This fastener pulls a plastic valve body against the outside of a glass vacuum tank and carries all the air and solvent waste out through the wall. Measured outward from the inner face of a plastic washer inside the tank, the washer and its sleeve (bore 10.2 mm) run to 16.5 mm, the glass ends at 18.5, and the body's M10 x 1 thread runs from there to 40.4; waste enters through a slot in the washer, 5 mm wide and 4.5 deep from that inner face, which must face down however the stem ends up turned. It is tightened from inside to 2 N m, which may pull with 1 kN, may stand no more than 5 mm into the tank beyond the washer, needs at least the flow area of a 4 mm bore, and 500 are made a year.

The stem is a banjo bolt, turned from 316 hexagon bar, which stands the waste and gives the 19 mm spanner flats without milling. Its head is 3.5 mm high, inside the 5 allowed.

At 38.5 mm long it has 20 mm in the body's thread, a long hold because that thread is plastic. A 4.5 mm bore runs from the open end up to the head.

Waste enters the bore by one 4.2 mm cross hole, drilled in a jig. Since the hole may point anywhere, the stem is necked to 7.5 mm for the first 6 mm. The ring gap in the washer passes 2 x 1.35 x 6 = 16 mm² round both sides, more than the hole's 14.

The neck is the weakest section. Beside the hole about 21 mm² is left, so 1 kN gives 47 MPa, low for this steel.

The part in OpenSCAD (millimetres):

```openscad
// Valve stem.

$fn = 96;

BREAK = 0.5;  // chamfer of turned pieces
LARGE_D = 10;
STEM_L = 38.5;
STEM_BORE = 4.5;
HEAD_AF = 19;
HEAD_H = 3.5;
// its neck leads the flow round to the cross hole, however it ends up turned
GALLERY_D = 7.5;
GALLERY_L = 6;
INLET_D = 4.2;
INLET_AT = 2.5;
HEX_SLOPE = 2 * tan(60);
// turn z to -y, and to -z
FORWARD = [90, 0, 0];
DOWN = [180, 0, 0];
eps = 0.01;

// Hexagon bar with its upper corners turned off at 30 degrees.
module hexagon(af, height) {
    top_d = af - BREAK;
    intersection() {
        cylinder(h = height, d = af / cos(30), $fn = 6);
        cylinder(h = height, d1 = top_d + HEX_SLOPE * height, d2 = top_d);
    }
}

// Neck and large diameter, turned in one piece.
module shank() {
    rotate_extrude()
        polygon([
            [0, -eps],
            [GALLERY_D / 2, -eps],
            [GALLERY_D / 2, GALLERY_L],
            [LARGE_D / 2, GALLERY_L],
            [LARGE_D / 2, STEM_L - BREAK],
            [LARGE_D / 2 - BREAK, STEM_L],
            [0, STEM_L]
        ]);
}

difference() {
    union() {
        rotate(DOWN) hexagon(HEAD_AF, HEAD_H);
        shank();
    }
    cylinder(h = STEM_L + eps, d = STEM_BORE);
    translate([0, 0, INLET_AT])
        rotate(FORWARD)
            cylinder(h = GALLERY_D, d = INLET_D);
}
```
